- Joins the two cut ends of a GT2 belt (2 mm pitch, 6 mm wide) to a slide that it pulls back and forth.
- The belt lies with its smooth back on a flat pad, teeth up; its ends butt at the pad's middle. Datum: that point.
- The pad has two M3 threads, 4.5 mm either way along the belt and 8 mm to one side of its middle line.
- Room: on the threads' side a rib runs along the belt, 8 mm from its middle line; it begins 13.5 mm from the datum. On the threads' far side, a wall plate runs 4.5 mm from the belt's middle line. A nut over the belt, reaching 2.5 mm toward the threads, leaves 4 mm of height as the slide passes under it.
- Pull: 41 N at most, reversing.
- Must allow re-tensioning with a hexagon key.
- Two per machine, 2,000 a year.

Friction alone won't hold a smooth-backed belt under a reversing load, so the clamp has the belt's own teeth in negative. Over 24 mm there are twelve grooves, six for each end. The 13.5 mm to the rib allows no more than that. At 41 N each tooth takes 6.8 N, or about 1 MPa across its 1.2 by 6 mm root.

Such a fine comb is best moulded, and glass-filled nylon keeps it stiff. The clamp is 3 mm thick: 1.4 mm of groove under a 1.6 mm roof. It passes the nut with 1 mm to spare.

Screw heads on top of the belt would hit that nut, so both screws stand to one side, in 3.4 mm holes, and the clamp works as a short bridge. Its outer part rests on the pad, and the comb leaves 0.6 mm for the belt's back, which is just pinched. On the wall side it ends at the belt's edge, 3 mm from the middle line.

The part in FreeCAD (millimetres):

```python
"""Belt clamp."""

import math

import FreeCAD as App
import Part
from FreeCAD import Vector

Z = Vector(0, 0, 1)
SIDES = (1, -1)
CLEAR = {3: 3.4, 4: 4.5}  # clearance holes
DRAFT = 0.6
BELT_PITCH = 2
BELT_W = 6
CLAMP_L, CLAMP_T, CLAMP_IN, CLAMP_OUT, CLAMP_SCREW, CLAMP_SCREW_OFF, CLAMP_GAP = 24, 3, 3, 11.5, 4.5, 8, 0.6


def panel(z, u0, u1, v0, v1, radius):
    """A rectangular wire with rounded corners at height z."""
    a0, a1, b0, b1 = u0 + radius, u1 - radius, v0 + radius, v1 - radius
    return Part.Wire([
        Part.makeLine(Vector(a0, v0, z), Vector(a1, v0, z)),
        Part.makeCircle(radius, Vector(a1, b0, z), Z, 270, 360),
        Part.makeLine(Vector(u1, b0, z), Vector(u1, b1, z)),
        Part.makeCircle(radius, Vector(a1, b1, z), Z, 0, 90),
        Part.makeLine(Vector(a1, v1, z), Vector(a0, v1, z)),
        Part.makeCircle(radius, Vector(a0, b1, z), Z, 90, 180),
        Part.makeLine(Vector(u0, b1, z), Vector(u0, b0, z)),
        Part.makeCircle(radius, Vector(a0, b0, z), Z, 180, 270),
    ])


half = CLAMP_L / 2
inset = CLAMP_T * math.tan(math.radians(DRAFT))
clamp = Part.makeLoft([
    panel(0, -half, half, -CLAMP_IN, CLAMP_OUT, 0.5),
    panel(CLAMP_T, -half + inset, half - inset, -CLAMP_IN + inset, CLAMP_OUT - inset, 0.5 - inset),
], True, True)

teeth = [(k + 0.5) * BELT_PITCH - half for k in range(CLAMP_L // BELT_PITCH)]  # six teeth of each belt end
comb = [(u + du, z) for u in teeth for du, z in ((-0.72, CLAMP_GAP), (-0.4, 1.4), (0.4, 1.4), (0.72, CLAMP_GAP))]
end = half + 1  # the belt slot runs out past both ends
corners = [(-end, 0), (-end, CLAMP_GAP), *comb, (end, CLAMP_GAP), (end, 0), (-end, 0)]
reach = BELT_W / 2 + 0.3
profile = Part.Face(Part.makePolygon([Vector(x, -reach, z) for x, z in corners]))
belt = profile.extrude(Vector(0, 2 * reach, 0))

screws = [Part.makeCylinder(CLEAR[3] / 2, CLAMP_T, Vector(s * CLAMP_SCREW, CLAMP_SCREW_OFF, 0)) for s in SIDES]

result = clamp.cut(belt)
for screw in screws:
    result = result.cut(screw)
result = result.removeSplitter()
Part.show(result)
```
